We need a cover for the underside of a robot arm's foot. It closes the wiring space and comes off for service.

Take the foot's mounting face as datum. The recess for the cover is Ø157 and 4 mm deep. Its seat runs in to Ø142 and has six M3 threads, evenly spaced on Ø148. Inside the seat lies a foam gasket, Ø134 to Ø141, which stands 0.5 mm proud of the seat until it is pressed flush.

The foot is bolted to a flat pedestal, so nothing may stand out past the mounting face, screw heads included. The cover carries no load but the gasket's push. The arm is IP54. 1,000 a year.

The 4 mm recess has to hold both the sheet and the screw heads. An M3 button head is 1.65 mm high, so a 2 mm sheet leaves 0.35 mm to the pedestal. With 2.5 mm the heads would stand out by 0.15 mm and the foot would rock.

A flat disc is enough, since the gasket only asks for an even face. It is laser cut from 5052-H32, which resists corrosion without paint and needs no tool. At Ø156 it drops into the recess with 0.5 mm all round. The six holes are Ø3.4, plain clearance for M3, and leave 2.3 mm of metal to the edge. There are no bends and no countersinks, so either face can go down.

CAD program (FreeCAD, mm):

```python
"""Base cover. z = 0 is its outer face, 2 mm inside the foot's mounting face; z runs into the foot."""

import math
import FreeCAD as App
import Part
from FreeCAD import Vector

CLEAR = {2: 2.4, 2.5: 2.9, 3: 3.4, 4: 4.5, 5: 5.5, 6: 6.6, 8: 9}


class Bolts:
    """A screw circle: thread, screw length, count, circle diameter and the angle of the first; oblong sets four on the corners of a rectangle."""

    def __init__(self, m, length, count, circle, first=0, oblong=False):
        self.m, self.length, self.count, self.circle, self.first = m, length, count, circle, first
        self.angles = [first, 180 - first, 180 + first, -first] if oblong else [first + 360 * k / count for k in range(count)]
        self.points = [polar(circle / 2, a) for a in self.angles]


def polar(radius, angle):
    return radius * math.cos(math.radians(angle)), radius * math.sin(math.radians(angle))


COVER_D = 156
COVER_SHEET = 2
COVER_BOLTS = Bolts(3, 8, 6, 148)


def holes(points, d, z0, z1):
    """Holes along the z axis, from z0 to z1."""
    return [Part.makeCylinder(d / 2, abs(z1 - z0), Vector(x, y, min(z0, z1))) for x, y in points]


piece = Part.makeCylinder(COVER_D / 2, COVER_SHEET)
piece = piece.cut(holes(COVER_BOLTS.points, CLEAR[COVER_BOLTS.m], 0, COVER_SHEET))

result = piece
Part.show(result)
```
